- Rolls on the inside of a rubber track and carries part of a utility robot.
- Diameter 200 mm. From the middle of the wheel's width, the belt's guide lugs begin after 28 mm on one side, and the belt ends after 45 mm on the other.
- Axle: 20 mm. The wheel is clamped over a length of 34 mm, in the middle of the tread's width, between a 28 mm spacer and a 40 mm washer.
- The axle turns with the wheel, in bearings elsewhere.
- Load: 0.28 kN standing, several times that over kerbs, and side knocks from the lugs.
- Speed: about 660 rpm at 25 km/h.
- Snow, mud and grit at -20 °C; one face looks outward, the other toward the hull.
- 16 per robot, so 160 a year, and their weight counts.

With sixteen on each robot, weight decides the shape. I turn the wheel from cast PA6 bar, which is light, doesn't rust and needs no tyre on a rubber belt. At 160 a year a mould is not worth its price.

The tread is 50 mm wide with 3 mm chamfers, so that it climbs off a lug instead of cutting it. The hub is 34 mm wide, to suit the clamping length, and lies 8 mm inside the tread on both sides.

Pockets are milled from the hull side only. They leave a 10 mm rim, six ribs of 5 mm, a 46 mm hub that backs the whole washer, and a closed 6 mm web on the outer face. The ribs support rim and web against side knocks, and the closed face gives snow and mud from outside nothing to pack into.

CAD program (FreeCAD, mm):

```python
"""Road wheel."""

import FreeCAD as App
import Part
from FreeCAD import Vector

WHEEL_D = 200
WHEEL_W = 50
WHEEL_RECESS = 8
WHEEL_RIBS, WHEEL_RIB, WHEEL_RIM, WHEEL_WEB = 6, 5, 10, 6  # the ribs show on the side that faces the hull, and the web closes the other
HUB_W = WHEEL_W - 2 * WHEEL_RECESS


def profile(*corners):
    """Half a turned section through corners (radius, z) or (radius, z, chamfer)."""
    points = []
    for k, c in enumerate(corners):
        here = Vector(c[0], 0, c[1])
        near = [Vector(n[0], 0, n[1]) for n in (corners[k - 1], corners[(k + 1) % len(corners)])]
        points += [here + (n - here).normalize() * c[2] for n in near] if len(c) > 2 else [here]
    return Part.Face(Part.makePolygon(points + points[:1]))


def wheel(bore, hub):
    """Its outer face, at +z, is closed and dished; the pockets open toward the hull."""
    rim, half = WHEEL_D / 2, WHEEL_W / 2
    disc = profile((bore / 2, -HUB_W / 2, 1), (rim - 24, -HUB_W / 2), (rim - 10, -half), (rim, -half, 3), (rim, half, 3), (rim - 10, half), (rim - 24, HUB_W / 2), (bore / 2, HUB_W / 2, 1)).revolve(Vector(0, 0, 0), Vector(0, 0, 1), 360)

    bottom = HUB_W / 2 - WHEEL_WEB - WHEEL_W
    base = Vector(0, 0, bottom)
    ring = Part.makeCylinder(rim - WHEEL_RIM, WHEEL_W, base).cut(Part.makeCylinder(hub / 2, WHEEL_W, base))
    rib = Part.makeBox(rim, WHEEL_RIB, WHEEL_W, Vector(0, -WHEEL_RIB / 2, bottom))
    ribs = [rib.rotated(Vector(0, 0, 0), Vector(0, 0, 1), k * 360 / WHEEL_RIBS) for k in range(WHEEL_RIBS)]
    pockets = []
    for pocket in ring.cut(ribs).Solids:
        upright = [e for e in pocket.Edges if e.BoundBox.ZLength > WHEEL_W / 2]
        pockets.append(pocket.makeFillet(7, upright))
    return disc.cut(pockets).removeSplitter()


def make_road_wheel():
    return wheel(20, 46)


result = make_road_wheel()
Part.show(result)
```
